To close a toy grabber, a rod draws this cap 24 mm toward the head, and the cap pulls on three flexible fingers.

Datum: front face, Z toward the head.

- Rod: 15 mm, with a flat 5.75 from the axis toward +Y. Its 6.2 x 7.5 pin ends at z = 2 and takes a 2.6 x 8 screw with an 8 mm head.
- Finger tabs at (0, -19) and (±17, 6.5), facing 270°, 60° and 120°: neck 2.2 x 7, shoulders 5.9 apart, centred at z = -3.45. They go in sideways and pull forward and outward.
- Pull 100 N, perhaps 250 N at the trigger's stop; up to half on the first tab.
- Head: front plate at z = 31.3 at rest, with a 19.6 mm guide hole. Its slots, 2.4 wide, reach radius 13.1 at 90° and 11.7 at 210° and 330°. Stay engaged.
- At full pull the head's rim is at z = 7.
- 100,000 a year, in a child's hands.

The cap is a shallow ABS tray with a sleeve behind it and three hooks in front. The sleeve is 36 mm long, so 4.7 mm stays in the guide at rest. Its ridges match the slots, and the larger one fixes which way the cap goes in. The tray is 5.5 mm high, which leaves 1.5 mm to the head's rim at full pull.

The hooks hang on posts, with their tops 0.5 mm below the face, and the tray is cut away above them to make room for the fingers' upper shoulders. The core reaches down past the tray to form the top of each hook, and the mould needs no slide.

The fingers pull outward, so the outer prongs are the stiff ones, at 3.2 mm. The single finger's hook may carry 125 N. Its prong is 3.5 mm, and its post has a 1 mm blend and a 1.5 mm web behind it. That post still needs a load test.

The screw clamps a 1.5 mm floor onto the rod's pin.

CAD program (build123d, mm):

```python
"""End cap. Z from its face toward the head, here called the hub; the hook of the single finger, the thumb, is toward -Y."""

import math
from build123d import *

WALL = 1.5
DRAFT = 1  # degrees
FINE_DRAFT = 0.6  # on ribs, bores and sliding faces
PLAY = 0.25  # a side, between pieces that slide
LEAD = 0.4  # lead-in chamfers
CLEAR_D = 2.9
BAR_D = 15
BORE_R = BAR_D / 2 - WALL
ROD_PIN_L = 7.5
ROD_PIN_D = 6.2
ROD_FLAT = BORE_R - PLAY  # from the rod's axis to its flat
LOBE_ANGLES = (90, 210, 330)
CAP_H, CAP_W, TRAY_H, SLEEVE_D = 36, 42, 5.5, 19.4
CAP_OUTLINE = [(7.5, 20.5, 2), (16, 13.5, 1), (11, 4.9, 0), (CAP_W / 2, -0.9, 1.5), (CAP_W / 2, -4.5, 2), (14, -14.6, 2)]  # right half
RIDGE_W, RIDGE_REACH = 2.2, (13, 11.6, 11.6)  # one ridge is larger, so that the cap goes in one way only
CAP_WELL_D, CAP_BOSS_D, CAP_SEAT = 16, 9.4, 0.5
CAP_PLAY = 0.15  # a side round the rod
CAP_HOOK_DROP, CAP_POST_BACK = 0.5, 6.5  # each hook hangs just below the face, on a post that reaches in under the tray
CAP_SUCKERS, CAP_SUCKER_H = [(6.4, 14, 7), (0, 18, 2.6), (0, 12, 3.4), (10.3, -9.5, 7), (16, -3.5, 4.5)], 0.6  # x, y, diameter
THUMB_Y, PAIR_X, PAIR_Y, PAIR_ANGLE = -38, 26.5, 23, 30
SEATS = [((0, THUMB_Y), 270, 1), ((PAIR_X, PAIR_Y), 90 - PAIR_ANGLE, -1), ((-PAIR_X, PAIR_Y), 90 + PAIR_ANGLE, 1)]  # place on the hub, outward way, open side
ROOT_SPAN = 19  # from the hub's hook inward to the cap's
HOOK_H, HOOK_MOUTH, HOOK_END = 5.5, 7, 6.8
STOUT_PRONG = 3.2  # the fingers pull the cap's hooks outward and push the hub's inward: the prong on that side is stiff
THUMB_PRONG, THUMB_HOOK_END, THUMB_BLEND_R, THUMB_WEB = 3.5, 7.4, 1, 5
CAP_HOOKS = [(THUMB_PRONG, THUMB_HOOK_END), (STOUT_PRONG, HOOK_END), (STOUT_PRONG, HOOK_END)]
PRONG, BARB, BARB_LAND = 1.6, 1.1, 0.4  # the other springs; its barb has a 20 degree ramp and catches the tab by 0.6 to 0.8
TAB_T = 2.2
TAB_W = 7
SLOT_PLAY = 0.15
SLOT_W = TAB_T + 2 * SLOT_PLAY
PAD_DRAFT = 20


def rounded(corners):
    """A polygon whose corners (x, y, radius) are rounded."""
    with BuildSketch() as shape:
        Polygon(*[corner[:2] for corner in corners], align=None)
        for x, y, radius in corners:
            if radius:
                fillet(shape.vertices().sort_by_distance((x, y, 0))[0], radius)
    return shape.sketch


def both_sides(right):
    """The corners of a right half, and their mirror image, counter-clockwise."""
    return counter_clockwise(right + [(-x, y, radius) for x, y, radius in reversed(right)])


def counter_clockwise(corners):
    """The corners in counter-clockwise order."""
    area = sum(a[0] * b[1] - b[0] * a[1] for a, b in zip(corners, corners[1:] + corners[:1]))
    return corners if area > 0 else corners[::-1]


def strip(width, y0, y1, x=0, radius=0):
    """A rectangle about x, from y0 to y1."""
    return rounded([(x - width / 2, y0, radius), (x + width / 2, y0, radius), (x + width / 2, y1, radius), (x - width / 2, y1, radius)])


def grown(sketch, amount):
    """The sketch offset outward, or inward if the amount is negative."""
    with BuildSketch() as shape:
        add(sketch)
        if amount:
            offset(amount=amount, kind=Kind.INTERSECTION)
    return shape.sketch


def drafted(sketch, start, end, angle=DRAFT):
    """The sketch drawn along Z from start to end, narrowing as it goes; a negative angle widens it."""
    way = (0, 0, math.copysign(1, end - start))
    with BuildPart() as prism:
        extrude(Pos(0, 0, start) * sketch, abs(end - start), dir=way)
        draft([face for face in prism.faces() if abs(face.normal_at().Z) < 0.5], Plane((0, 0, start), z_dir=way), angle)
    return prism.part


def cone(diameter, start, end, angle=DRAFT):
    """A round pin along Z that has its diameter at start and narrows toward end; a negative angle widens it."""
    radii = [diameter / 2, diameter / 2 - abs(end - start) * math.tan(math.radians(angle))]
    with BuildPart() as pin:
        with Locations((0, 0, (start + end) / 2)):
            Cone(*(radii if end > start else radii[::-1]), abs(end - start))
    return pin.part


def turned(corners):
    """A profile of corners (r, z, radius) revolved about Z."""
    with BuildPart() as body:
        revolve(Plane.XZ * rounded(counter_clockwise(corners)), Axis.Z)
    return body.part


def seat_place(seat, inward=0):
    """The frame of a finger's hook: X outward, Y along the slot."""
    (x, y), angle, side = seat
    return Location((x, y, 0), (0, 0, angle)) * Pos(-inward, 0)


def hook(back, side, sprung=1):
    """Plan of a hook, open toward that side: a slot between a stiff prong that reaches back so far and a sprung one with a barb, outward (1) or inward (-1)."""
    slot, end, mouth = SLOT_W / 2, TAB_W / 2 + SLOT_PLAY, HOOK_MOUTH
    corners = [(-back, -HOOK_END, 0.6), (slot + PRONG, -HOOK_END, 1.2), (slot + PRONG, mouth, 0.5), (slot, mouth, 0), (slot - BARB, end + BARB_LAND, 0), (slot - BARB, end, 0),
               (slot, end, 0), (slot, -end - PLAY, 0.4), (-slot, -end - PLAY, 0.4), (-slot, mouth - 1.6, 0), (-slot - 0.6, mouth, 0), (-back, mouth, 0.6)]
    return rounded(counter_clockwise([(sprung * x, side * y, radius) for x, y, radius in corners]))


def cap_hook_window(seat):
    """The room above one of the cap's hooks, beside the tray."""
    near, closed = -SLOT_W / 2 - PRONG - PLAY, -TAB_W / 2 - SLOT_PLAY - PLAY - 0.2
    plan = rounded(counter_clockwise([(x, seat[2] * y, 0) for x, y in ((near, closed), (HOOK_END, closed), (HOOK_END, HOOK_MOUTH + 2), (near, HOOK_MOUTH + 2))]))
    return drafted(seat_place(seat, ROOT_SPAN) * plan, -CAP_HOOK_DROP, TRAY_H + 1, -DRAFT)


def sleeve_plan(grow=0):
    """The cap's sleeve with its three ridges."""
    with BuildSketch() as plan:
        Circle(SLEEVE_D / 2 + grow)
        for angle, reach in zip(LOBE_ANGLES, RIDGE_REACH):
            Rectangle(reach + grow, RIDGE_W + 2 * grow, rotation=angle, align=(Align.MIN, Align.CENTER))
    return plan.sketch


def cap_well(grow=0):
    """The ring-shaped well in the cap's face, round the boss for the rod's pin."""
    top = CAP_SEAT + ROD_PIN_L - 0.3 + grow
    return turned([(0, 0, 0), (CAP_WELL_D / 2 + grow, 0, 0), (CAP_WELL_D / 2 - 0.3 + grow, top, 0), (CAP_BOSS_D / 2 + 0.15 - grow, top, 0), (CAP_BOSS_D / 2 - grow, CAP_SEAT + grow, 0), (0, CAP_SEAT + grow, 0)])


def thumb_braces(post):
    """Plans of the blend in front of the thumb's post, whose face lies so far from the hook's middle, and of the web behind it."""
    edge, tip, back = CAP_OUTLINE[-1][1], THUMB_Y + ROOT_SPAN - SLOT_W / 2 - THUMB_PRONG + 1, -THUMB_HOOK_END
    blend = [(-post - 1, edge + 1, 0), (-post - 1, tip, 0), (-post, tip, 0), (-post, edge, THUMB_BLEND_R), (0, edge, 0), (0, edge + 1, 0)]
    web = [(back + 1, edge + 1, 0), (back - THUMB_WEB, edge + 1, 0), (back + 1, tip - 0.5, 0)]
    return [rounded(counter_clockwise(corners)) for corners in (blend, web)]


outline, socket_z = rounded(both_sides(CAP_OUTLINE)), CAP_SEAT + WALL
floor, bore, pin = socket_z + ROD_PIN_L - 0.3, BAR_D / 2 + CAP_PLAY, ROD_PIN_D / 2 + CAP_PLAY
post = TAB_W / 2 + SLOT_PLAY + PLAY
with BuildSketch() as pockets:
    add(grown(outline, -WALL + 0.2))
    for post_at in ((seat_place(seat, ROOT_SPAN + CAP_POST_BACK / 2) * Pos(0, -seat[2] * (post + HOOK_END) / 2)).position for seat in SEATS):
        Rectangle(CAP_W, WALL, rotation=math.degrees(math.atan2(post_at.Y, post_at.X)), align=(Align.MIN, Align.CENTER), mode=Mode.SUBTRACT)
    Circle(BAR_D / 2, mode=Mode.SUBTRACT)
with BuildPart() as cap:
    # a three-lobed tray, and three hooks that hang from it on posts
    add(drafted(outline, 0, TRAY_H))
    for brace, height in zip(thumb_braces(post), (TRAY_H, WALL)):
        add(drafted(brace, 0, height))
    for seat, (prong, end) in zip(SEATS, CAP_HOOKS):
        place, side, stout = seat_place(seat, ROOT_SPAN), seat[2], SLOT_W / 2 + prong
        foot = rounded(counter_clockwise([(-CAP_POST_BACK, -side * end, 0.6), (stout, -side * end, 0.6), (stout, -side * post, 0), (-CAP_POST_BACK, -side * post, 0.6)]))
        add(drafted(place * (hook(stout, side, -1) + foot), 0, -CAP_HOOK_DROP - HOOK_H, FINE_DRAFT))
        add(drafted(place * foot, 0, TRAY_H))
        add(cap_hook_window(seat), mode=Mode.SUBTRACT)
    # a rib behind each post, and the sleeve that slides in the hub's face
    for pocket in pockets.faces():
        add(drafted(pocket, TRAY_H, WALL), mode=Mode.SUBTRACT)
    add(drafted(sleeve_plan(), 0, CAP_H, FINE_DRAFT))
    chamfer(cap.edges().group_by(Axis.Z)[-1], LEAD)
    add(turned([(0, floor, 0), (bore, floor, 0), (bore + 0.25, CAP_H - 0.3, 0), (bore + 0.55, CAP_H, 0), (0, CAP_H, 0)]), mode=Mode.SUBTRACT)
    # a rib in the sleeve bears on the rod's flat
    add(drafted(strip(WALL, ROD_FLAT + CAP_PLAY, bore + WALL / 2), floor - LEAD, CAP_H - 1, FINE_DRAFT))
    # a well in the face, round the socket for the rod's pin
    add(cap_well(), mode=Mode.SUBTRACT)
    add(turned([(0, socket_z, 0), (pin, socket_z, 0), (pin + 0.1, floor - LEAD, 0), (pin + 0.1 + LEAD, floor, 0), (0, floor, 0)]), mode=Mode.SUBTRACT)
    add(cone(CLEAR_D, CAP_SEAT, socket_z, -DRAFT), mode=Mode.SUBTRACT)
    # suckers on the face
    for x, y, diameter in CAP_SUCKERS:
        with Locations(*{(x, y), (-x, y)}):
            add(cone(diameter, 0, -CAP_SUCKER_H, PAD_DRAFT))

result = cap.part
```
